Under a robot's turret, one plate carries the pan drive and its sensors and hangs from the bearing housing. Datum: pan axis, and the gearmotor's face as z 0.

- Gearmotor from below at (0, 60): 40 square head, pilot 22, four M3 on 40 at 45°. Its pinion starts at z 5.5 and meshes with a gear on the pan axis; their distance must be true.
- Housing, 23 above the plate: four M4 screws through posts 10 across and 23 long, 57 from the axis at 30, 150, 210 and 330°, and two 5 mm dowels at (±57, 0), whose spacing may be out by 0.5.
- Slip ring from below: rotor 12 across on the axis, three M3 screws on 35 at 30, 150 and 270°, threaded into the plate.
- Encoder head on top: M3 screws from below at (±8, −40).
- Peak pan torque: 60 N·m, or 1.33 kN at the teeth.
- 40 a year.

Every interface lies in one plane, so I laser the plate from 5 mm 6061 and finish the accurate holes afterwards. At 5 mm it stays 0.5 mm below the pinion.

The body is 130 × 96 mm, which takes in the dowels, the posts and the encoder head. A 44 mm square tab extends it over the gearmotor.

The gear mesh depends on where the plate sits, so the dowels locate it and the screws only clamp. One dowel has a round hole. The other has a slot 1 mm longer than wide that points at the first, which absorbs the spacing error and still stops the plate turning. At peak torque the screws' grip carries the tooth force. The most loaded of them must hold 0.58 kN, which takes 3.9 kN of preload at a friction of 0.15.

The motor's pilot sits in a 22 mm bore. The slip ring's rotor passes a 16 mm hole with room to run out.

The part in CadQuery (millimetres):

```python
"""Pan plate."""

import math
import cadquery as cq

EDGE = 0.5  # lead-in on the motor's pilot bore
FORCE_FIT = 0.03
DOWEL_SLOT = 1  # of two dowels far apart, the second stands in a slot this much longer than wide, which points at the first
CLEAR = {3: 3.4, 4: 4.5, 5: 5.5, 6: 6.6, 8: 9, 10: 11}
PAN_GEAR = (1.25, 72, 12)  # module, teeth, width
PAN_PINION = (1.25, 24, 14)
PAN_CENTRES = PAN_GEAR[0] * (PAN_GEAR[1] + PAN_PINION[1]) / 2
PAN_PLATE_T = 5
PAN_POST_PCD = 114
PAN_PLATE, PAN_DOWEL = (130, 96), (5, 35)  # two dowels centre the plate on the pan axis
SLIP_RING, SLIP_RING_PCD = (12, 22, 33), 35  # bore, outside, width
PAN_READER_AT, READER_SCREW = (0, -40), 8
ANGLE_HEAD = 40
ANGLE_PILOT = 22
ANGLE_PCD = 40


def polar(r, degrees):
    return r * math.cos(math.radians(degrees)), r * math.sin(math.radians(degrees))


def circle_of(diameter, count, start=0):
    return [polar(diameter / 2, start + 360 * k / count) for k in range(count)]


ANGLE_SCREWS = circle_of(ANGLE_PCD, 4, 45)
PAN_DOWELS = circle_of(PAN_POST_PCD, 2)
PAN_POSTS = [polar(PAN_POST_PCD / 2, a) for a in (30, 150, 210, 330)]
SLIP_RING_SCREWS = circle_of(SLIP_RING_PCD, 3, 30)
READER_SCREWS = [(PAN_READER_AT[0] + s * READER_SCREW, PAN_READER_AT[1]) for s in (1, -1)]


def shifted(points, by):
    return [(x + by[0], y + by[1]) for x, y in points]


head = (
    cq.Workplane("XY")
    .center(0, PAN_CENTRES)
    .rect(ANGLE_HEAD + 4, ANGLE_HEAD + 4)
    .extrude(PAN_PLATE_T)
    .edges("|Z")
    .fillet(4)
)

plate = (
    cq.Workplane("XY")
    .rect(*PAN_PLATE)
    .extrude(PAN_PLATE_T)
    .edges("|Z")
    .fillet(8)
    .union(head)
)

# the motor's pilot bore, with its lead-in from below
plate = (
    plate.faces(">Z")
    .workplane(origin=(0, 0, 0))
    .pushPoints([(0, PAN_CENTRES)])
    .hole(ANGLE_PILOT)
    .faces("<Z")
    .edges(cq.selectors.RadiusNthSelector(-1))
    .chamfer(EDGE)
)

# the first dowel's hole locates the plate, and the second's slot clocks it
plate = (
    plate.faces(">Z")
    .workplane(origin=(0, 0, 0))
    .pushPoints([(0, 0)])
    .hole(SLIP_RING[0] + 4)
    .pushPoints(PAN_POSTS)
    .hole(CLEAR[4])
    .pushPoints(PAN_DOWELS[:1])
    .hole(PAN_DOWEL[0] + FORCE_FIT)
    .pushPoints(PAN_DOWELS[1:])
    .slot2D(DOWEL_SLOT + PAN_DOWEL[0] + FORCE_FIT, PAN_DOWEL[0] + FORCE_FIT)
    .cutThruAll()
    .pushPoints(shifted(ANGLE_SCREWS, (0, PAN_CENTRES)) + READER_SCREWS)
    .hole(CLEAR[3])
    .pushPoints(SLIP_RING_SCREWS)
    .hole(3)
)

result = plate
```
